We need 300 a year of a small part that keeps a pinion on its motor shaft. The pinion slides on a Ø14 keyed shaft up to a shoulder. Its outer end stands 6 mm beyond the shaft's end, and is flat from the bore's Ø15 chamfer out to the tooth roots at Ø36.9; the keyway reaches 9.3 mm from the axis. The shaft has an M5 thread, 15 deep, in its end.

A countersunk M5 screw pulls the part against the pinion with about 7 kN. The key carries the torque, so there is no other load. Everything turns at up to 6,000 rpm in grease. A shaft beside it passes 24 mm from the motor's axis; ahead there are 30 mm free.

The screw has to pull on the pinion and not on the shaft, so the part is a disc that bridges the bore. A round blank with one hole is quickest to cut by laser from S355 sheet; it is then countersunk and blackened.

At Ø24 it rests on a ring from Ø15 to Ø24, about 276 mm². The clamp load makes 7,000 / 276 = 25 MPa there, and the rim still reaches 2.7 mm past the keyway. It stays 12 mm from the neighbouring shaft.

The sheet is 4.76 mm thick. The countersink takes 2.85 of that and leaves 1.9 mm of straight Ø5.5 hole, so the head sits flush without a knife edge below it. With the 6 mm gap, an M5 x 20 screw still has 9 mm in the shaft.

The model, in build123d:

```python
"""J4 end washer."""

import math
from typing import NamedTuple
from build123d import *

FINE_PITCH = {8: 1, 12: 1.5, 25: 1.5, 32: 1.5}  # of grease plugs, glands and conduit fittings
PITCH = {3: 0.5, 4: 0.7, 5: 0.8, 6: 1, 8: 1.25, 10: 1.5, 12: 1.75}
TAP_DRILL = {3: 2.5, 4: 3.3, 5: 4.2, 6: 5, 8: 6.8, 10: 8.5, 12: 10.2}
CLEAR = {3: 3.4, 4: 4.5, 5: 5.5, 6: 6.6, 8: 9, 10: 11, 12: 13.5, 16: 18}
COUNTERSINK = {5: 11.2, 6: 13.4, 10: 22.4}  # ISO 10642
DRILL_POINT = 140


def polar(r, angle, centre=(0, 0)):
    return (centre[0] + r * math.cos(math.radians(angle)), centre[1] + r * math.sin(math.radians(angle)))


WAY = {"+X": (1, 0, 0), "-X": (-1, 0, 0), "+Y": (0, 1, 0), "-Y": (0, -1, 0), "+Z": (0, 0, 1), "-Z": (0, 0, -1)}
CUT = Mode.SUBTRACT


def sign(way):
    return 1 if way[0] == "+" else -1


def point(way, level, at=(0, 0)):
    return {"X": (level, at[0], at[1]), "Y": (at[0], level, at[1]), "Z": (at[0], at[1], level)}[way[-1]]


def seat(way, level, at=(0, 0), turn=0):
    """The place on a face whose z looks along way."""
    return Plane(point(way, level, at), (0, 1, 0) if way[-1] == "X" else (1, 0, 0), WAY[way]).location * Location((0, 0, 0), (0, 0, turn))


def polygon(corners):
    """A sketch through corners (u, v) or (u, v, radius)."""
    with BuildSketch() as sketch:
        with BuildLine():
            Polyline([c[:2] for c in corners], close=True)
        make_face()
        for u, v, *radius in corners:
            if radius and radius[0]:
                fillet(sketch.vertices().sort_by_distance((u, v, 0))[0], radius[0])
    return sketch.sketch


def wrap(circles):
    """A band laid anticlockwise round circles (u, v, r): each circle with the angles at which the band meets and leaves it."""
    leave = [math.degrees(math.atan2(b[1] - a[1], b[0] - a[0]) - math.acos((a[2] - b[2]) / math.dist(a[:2], b[:2]))) for a, b in zip(circles, circles[1:] + circles[:1])]
    return [(c, leave[k - 1], leave[k - 1] + (leave[k] - leave[k - 1]) % 360) for k, c in enumerate(circles)]


def oval(circles):
    """The sketch inside that band."""
    with BuildSketch() as sketch:
        if len(circles) == 1:
            with Locations(Pos(*circles[0][:2]) * Rot(Z=-35)):
                Circle(circles[0][2])
        else:
            arcs = [[polar(c[2], angle, c) for angle in (a, (a + b) / 2, b)] for c, a, b in wrap(circles)]
            with BuildLine():
                for k, arc in enumerate(arcs):
                    Line(arcs[k - 1][2], arc[0])
                    ThreePointArc(*arc)
            make_face()
    return sketch.sketch


def prism(axis, start, end, sketch, draft=0, edge=0, mode=Mode.ADD):
    """Extrudes a sketch along an axis, with draft, and rounds the far edge."""
    way = ("+" if end > start else "-") + axis
    face = sketch.face().mirror(Plane.XZ) if way in ("-X", "+Y", "-Z") else sketch.face()
    with BuildPart() as feature:
        extrude(face if face.normal_at().Z > 0 else -face, abs(end - start), taper=draft)
        if edge:
            fillet(feature.faces().sort_by(Axis.Z)[-1].outer_wire().edges(), edge)
    add(feature.part.moved(seat(way, start)), mode=mode)


def spun(profile):
    """The solid of revolution about z of a profile (r, z) or (r, z, radius)."""
    with BuildPart() as feature:
        revolve(polygon(profile).face().moved(Plane.XZ.location), Axis.Z)
    return feature.part


class Holes(NamedTuple):
    """Holes from the face at level. kind: drill, flat, ream, tap or fine (tap); sink: diameter and height of a counterbore or spot face above that level; cone: a countersink's diameter."""

    way: str
    level: float
    at: list
    d: float
    depth: float
    kind: str = "drill"
    through: bool = False
    sink: tuple = None
    cone: float = 0

    @property
    def pitch(self):
        return {"tap": PITCH, "fine": FINE_PITCH}.get(self.kind, {}).get(self.d, 0)

    @property
    def drill(self):
        return {"tap": TAP_DRILL.get(self.d), "ream": round(self.d - 0.2, 1)}.get(self.kind, self.d - self.pitch)

    @property
    def drilled(self):
        return self.depth + (0 if self.through else 1 if self.kind == "ream" else 2 * self.pitch)

    @property
    def tip(self):
        return 0 if self.kind == "flat" else self.drill / 2 / math.tan(math.radians(DRILL_POINT / 2))

    def solids(self):
        r, up = self.d / 2, self.sink[1] if self.sink else 0.5
        mouth = [(self.sink[0] / 2, up), (self.sink[0] / 2, 0), (r, 0)] if self.sink else [(self.cone / 2 + up, up), (r, r - self.cone / 2)] if self.cone else [(r, up)]
        step = [] if self.kind in ("drill", "flat") else [(self.drill / 2, -self.depth), (self.drill / 2, -self.drilled)]
        end = [(r, -self.depth - 1), (0, -self.depth - 1)] if self.through else [(r, -self.depth), *step, (0, -self.drilled - self.tip)]
        hole = spun([(0, up), *mouth, *end])
        return [hole.moved(seat(self.way, self.level, p)) for p in self.at]

    def threads(self):
        return [thread(self.d, point(self.way, self.level, p), point(self.way, self.level - sign(self.way) * self.depth, p), pitch=self.pitch) for p in self.at] if self.pitch else []


def machine(cuts):
    """Takes the named faces, bores and holes out of the part that is being built."""
    for cut in cuts.values():
        add(cut.solids(), mode=CUT)


def thread(d, start, end, male=False, pitch=None):
    return {"male": male, "d": d, "pitch": pitch or PITCH[d], "from": list(start), "to": list(end)}


THICK_SHEET = 4.76
HEAVY_SHEET = 6.35


class Flat(NamedTuple):
    """An outline and openings, each the band round its circles."""

    thickness: float
    outline: list
    openings: list

    def sketch(self):
        with BuildSketch() as sketch:
            add(oval(self.outline))
            for opening in self.openings:
                add(oval(opening), mode=CUT)
        return sketch.sketch


J4_WASHER = Flat(THICK_SHEET, [(0, 0, 12)], [])
M6_END, M5_END = ({"bolt": Holes("+Z", t, [(0, 0)], CLEAR[d], t, through=True, cone=COUNTERSINK[d])} for t, d in ((HEAVY_SHEET, 6), (THICK_SHEET, 5)))
f = J4_WASHER
cuts = M5_END

with BuildPart() as plate:
    prism("Z", 0, f.thickness, f.sketch())
    machine(cuts or {})

result = plate.part
```
